The shaft of a 3000 rpm servo motor carries a pulley, the magnet rotor and an encoder. Positions are from the motor's mounting face, rearward positive.

- Pulley: bore 16 mm, room from -35 to -4, key 5 x 5 x 25 centred at -18, M5 screw in the end, 12 mm of thread.
- Lip seal for 20 mm, from -2.7 to 4.3.
- Front bearing, bore 20, from 6 to 20; it locates the shaft both ways.
- Rotor packs from 34 to 86 with a 1 mm disc at each end, all pressed on a 19 h6 seat from the rear. A 2.94 mm tab in the packs, reaching in to 8.2 mm from the axis, sets their angle.
- Rear bearing, bore 15, from 88.5 to 99.5.
- Encoder hub: bore 9 mm with a flat 3.82 mm from the axis, in line with the tab; the bore ends at 124, and a central M4 screw holds the hub.
- Loads: 335 N radial at -18, 167 N inward, 7.1 N m.
- 20,000 a year.

Everything on this shaft slides on from one end or the other, so the diameters fall both ways from a 26 mm collar between 20 and 33 mm. Its front face stops the bearing and its rear face the first disc. A groove 19 mm across, ahead of the bearing, takes a circlip for the inward load.

C45 is turned from bar and ground between centres, which keeps the seats true to each other. Both end threads begin with 60° countersinks as seats for those centres, 7 mm across at the M5 thread and 6 mm at the M4, each 1.7 mm deep. In a plain 90° countersink 0.5 mm deep, a 60° centre would ride on the thread's edge. The M5 thread runs to 14 mm from the end, which keeps its 12 mm behind the countersink. The seal's track is induction hardened against wear.

The weakest section is the inner end of the pulley's key slot. There 335 N × 12.5 mm gives 13 MPa in bending and 7.1 N m gives 10 MPa in torsion, about 22 MPa together, which is little for C45.

The rotor's keyway is 3 mm wide and 1.5 mm deep. It runs out at the rear of its seat, so the tabs can enter. The encoder's flat is 10 mm long and is milled in the same set-up as both keyways, so its angle to the magnets doesn't depend on a second clamping.

The part in CadQuery (millimetres):

```python
"""Shaft."""

import math
import cadquery as cq

LEAD_IN = 0.5
FRONT_BEARING, FRONT_BEARING_Z = (20, 47, 14, 28.6), 6  # 6204
REAR_BEARING, REAR_BEARING_Z = (15, 35, 11, 21.4), 88.5  # 6202
CIRCLIP_Z = FRONT_BEARING_Z + FRONT_BEARING[2]
SHAFT_GROOVE_D = 19
SHAFT_GROOVE_W = 1.3
SHEET_T, SHEETS, STACK_Z = 0.5, 104, 34
STACK_L = SHEET_T * SHEETS
ROTOR_SEAT_D = 19
TAB_W = 3
TAB_DEPTH = 1.5
DISC_T = 1
SHAFT_D, SHAFT_OUT, SHOULDER_OUT, SHAFT_CHAMFER = 16, 35, 4, 0.8
KEY_W, KEY_L, KEY_DEPTH, KEY_Z = 5, 25, 3, -18
END_THREAD, END_TAP = 5, 14  # from the end; 12 of thread are left behind the countersink
CENTRE_SEAT = 1  # width, across the radius, of the 60 degree countersinks in which the grinding centres sit
COLLAR_D, TAIL_D, TAIL_Z, TAIL_END, TAIL_THREAD, TAIL_TAP = 26, 9, 103, 124, 4, 9
TAIL_FLAT, TAIL_FLAT_L = 3.8, 10  # in line with the rotor's keyway, so that it sets the encoder's disc to the magnets
SEAT_FIT = 0.01  # k5 under the bearings


def tan(degrees):
    return math.tan(math.radians(degrees))


def revolved(points):
    """Half a section (r, z), revolved about z."""
    return cq.Workplane("XZ").polyline(points).close().revolve(360, (0, 0), (0, 1))


def drill_depth(pitch, depth):
    """Depth of the full-size core hole under a blind thread."""
    return depth + 2.5 * pitch


def tapped(d, pitch, depth):
    """A blind tapped hole down from z = 0, with its centre's countersink, core hole and drill point."""
    core, deep = (d - pitch) / 2, drill_depth(pitch, depth)
    return revolved([(0, 0), (d / 2 + CENTRE_SEAT, 0), (d / 2, -CENTRE_SEAT / tan(30)), (d / 2, -depth),
                     (core, -depth), (core, -deep), (0, -deep - core * tan(20))])


TAB_FOOT = ROTOR_SEAT_D / 2 - TAB_DEPTH
SHAFT_STEPS = [(SHAFT_D - 0.01, -SHOULDER_OUT), (FRONT_BEARING[0] + SEAT_FIT, CIRCLIP_Z), (COLLAR_D, STACK_Z - DISC_T),
               (ROTOR_SEAT_D, REAR_BEARING_Z), (REAR_BEARING[0] + SEAT_FIT, TAIL_Z), (TAIL_D - 0.02, TAIL_END)]


def shaft_profile():
    """(r, z) from the front end to the rear, with a lead-in on each step."""
    points, start = [], -SHAFT_OUT
    for k, (d, end) in enumerate(SHAFT_STEPS):
        lead = SHAFT_CHAMFER if k == 0 else LEAD_IN
        points += [(d / 2 - lead, start), (d / 2, start + lead)] if k <= 2 else [(d / 2, start)]
        points += [(d / 2, end - lead), (d / 2 - lead, end)] if k >= 2 else [(d / 2, end)]
        start = end
    return points


def make_ring(bore, outside, width):
    return cq.Workplane("XY").circle(outside / 2).circle(bore / 2).extrude(width)


front = tapped(END_THREAD, 0.8, END_TAP).rotate((0, 0, 0), (1, 0, 0), 180).translate((0, 0, -SHAFT_OUT))
rear = tapped(TAIL_THREAD, 0.7, TAIL_TAP).translate((0, 0, TAIL_END))
groove = make_ring(SHAFT_GROOVE_D, COLLAR_D, SHAFT_GROOVE_W).translate((0, 0, FRONT_BEARING_Z - SHAFT_GROOVE_W))
keyway = (
    cq.Workplane(cq.Plane((0, SHAFT_D / 2 - KEY_DEPTH, KEY_Z), (0, 0, 1), (0, 1, 0)))
    .slot2D(KEY_L, KEY_W)
    .extrude(KEY_W)
)
tab_slot = (  # open to the rear, where the packs go on
    cq.Workplane(cq.Plane((0, TAB_FOOT, STACK_Z), (0, 0, 1), (0, 1, 0)))
    .center(STACK_L / 2 + TAB_W, 0)
    .slot2D(STACK_L + 3 * TAB_W, TAB_W)
    .extrude(COLLAR_D)
)
tail_flat = (
    cq.Workplane("XY", origin=(0, TAIL_FLAT, TAIL_END - TAIL_FLAT_L))
    .box(TAIL_D, TAIL_D, TAIL_FLAT_L, centered=(True, False, False))
)

result = (
    revolved([(0, -SHAFT_OUT), *shaft_profile(), (0, TAIL_END)])
    .cut(groove)
    .cut(front)
    .cut(rear)
    .cut(keyway)
    .cut(tab_slot)
    .cut(tail_flat)
)
```
